Where a drone's landing gear has two tubes meeting in a T, we want a split clamp, made as two halves. Both tubes are 25 mm in diameter. One runs straight through. The other meets it at a right angle and ends 13 mm from the first tube's axis. It has a cross hole for an M4 bolt 34 mm from that axis, square to the plane of the T.

In a hard landing the second tube pulls away from the first with about 500 N. It must not slip out, even after years of vibration.

The spray tank sits close above the joint. The M4 bolt is a socket head cap screw with a round 7 mm head. It is fitted last, from below, and no spanner reaches its nut on top. The clamp lives in mud, spray and sunlight. Each aircraft has four such joints, which makes 12,000 halves a year. Both halves should be the same piece.

Twelve thousand halves a year pay for a mould, and PA6-GF30 is stiff enough to grip a tube. The half is symmetrical about the second tube's axis, so two identical pieces close on each other.

Each half is a 3 mm shell round the tubes, joined by a 3 mm web. It stops 0.25 mm short of the middle plane, so the bolts squeeze the tubes and not the plastic faces. Three M5 bolts sit in the corners of the T and behind it, 23 mm from the tubes' axes.

Friction alone might creep away, so the M4 bolt passes through clamp and tube. At 500 N it presses on two 3 mm walls with 500 / (2 x 3 x 4) = 21 MPa.

The bolt's boss ends in a hexagonal pocket, 7.25 mm across and 2.5 mm deep. It holds the nut while the bolt is turned from below. The lower half has the same pocket, in which the bolt's round head turns freely; a hexagon head would jam there.

The model, in FreeCAD:

```python
"""Cross tee."""

import math
import FreeCAD as App
import Part
from FreeCAD import Vector

BRACE = 25
CLAMP_WALL = 3
CLAMP_GAP = 0.25
SHUT_OFF = 3.3  # the lean of a face where a tube leaves a moulded half
ORIGIN = Vector(0, 0, 0)
UP = Vector(0, 0, 1)


def sin(angle):
    return math.sin(math.radians(angle))


def cos(angle):
    return math.cos(math.radians(angle))


def hexagon(flats, z0, z1, x, y):
    r = flats / 2 / cos(30)
    points = [Vector(x + r * cos(a), y + r * sin(a), z0) for a in range(0, 360, 60)]
    return Part.Face(Part.makePolygon(points + points[:1])).extrude(UP * (z1 - z0))


def tube(d, length):
    """A cylinder from the origin along +x, with its seam at the bottom."""
    return Part.makeCylinder(d / 2, length).rotated(ORIGIN, Vector(0, 1, 0), 90)


CROSS_PIN = 34
CROSS_TEE = [(0, 33, BRACE), (90, 46, BRACE), (180, 33, BRACE)]
NUT_POCKET = 2.5  # holds the nut that lies under the tank, where a spanner has no room


def clamp_ears(branches):
    """A bolt between each two branches, clear of both."""
    ears = []
    for (a, _, da), (b, _, db) in zip(branches, branches[1:] + branches[:1]):
        off_a, off_b, between = da / 2 + CLAMP_WALL + 7.5, db / 2 + CLAMP_WALL + 7.5, (b - a) % 360
        if between == 180:
            ears.append((off_a * cos(a + 90), off_a * sin(a + 90)))
        else:
            ears.append(((off_b * cos(a) + off_a * cos(b)) / sin(between), (off_b * sin(a) + off_a * sin(b)) / sin(between)))
    return ears


def clamp_pins():
    """The bolts that pass through clamp and tube, so that none can slip: x, y, size, height of the seat under head or nut."""
    boss = BRACE / 2 + CLAMP_WALL + 1
    return [(0, CROSS_PIN, 4, boss - 1)]


def clamp_form(branches):
    corners = [Vector(x, y, CLAMP_GAP) for x, y in clamp_ears(branches)]
    web = Part.Face(Part.makePolygon(corners + corners[:1])).makeOffset2D(8)
    form = web.extrude(UP * CLAMP_WALL)
    for angle, length, d in branches:
        shell = tube(d + 2 * CLAMP_WALL, length + 2)
        beyond = Part.makeBox(10, 60, 60, Vector(length, -30, -30))
        beyond = beyond.rotated(Vector(length, 0, 0), Vector(0, 1, 0), -SHUT_OFF)
        form = form.fuse(shell.cut(beyond).rotated(ORIGIN, UP, angle)).removeSplitter()
    for x, y, d, high in clamp_pins():
        form = form.fuse(Part.makeCone(6.6, 6.1, high + NUT_POCKET, Vector(x, y, 0))).removeSplitter()
        form = form.cut(hexagon(7.25, high, high + NUT_POCKET, x, y))
    return form.cut(Part.makeBox(120, 120, 50, Vector(-60, -60, CLAMP_GAP - 50)))


branches = CROSS_TEE

part = clamp_form(branches)
for angle, length, d in branches:
    part = part.cut(tube(d, length + 2).rotated(ORIGIN, UP, angle))
for x, y in clamp_ears(branches):
    part = part.cut(Part.makeCylinder(5.5 / 2, 5, Vector(x, y, 0)))
for x, y, d, high in clamp_pins():
    part = part.cut(Part.makeCone(d * 0.55 + 0.3, d * 0.55, high, Vector(x, y, 0)))

result = part.removeSplitter()
Part.show(result)
```
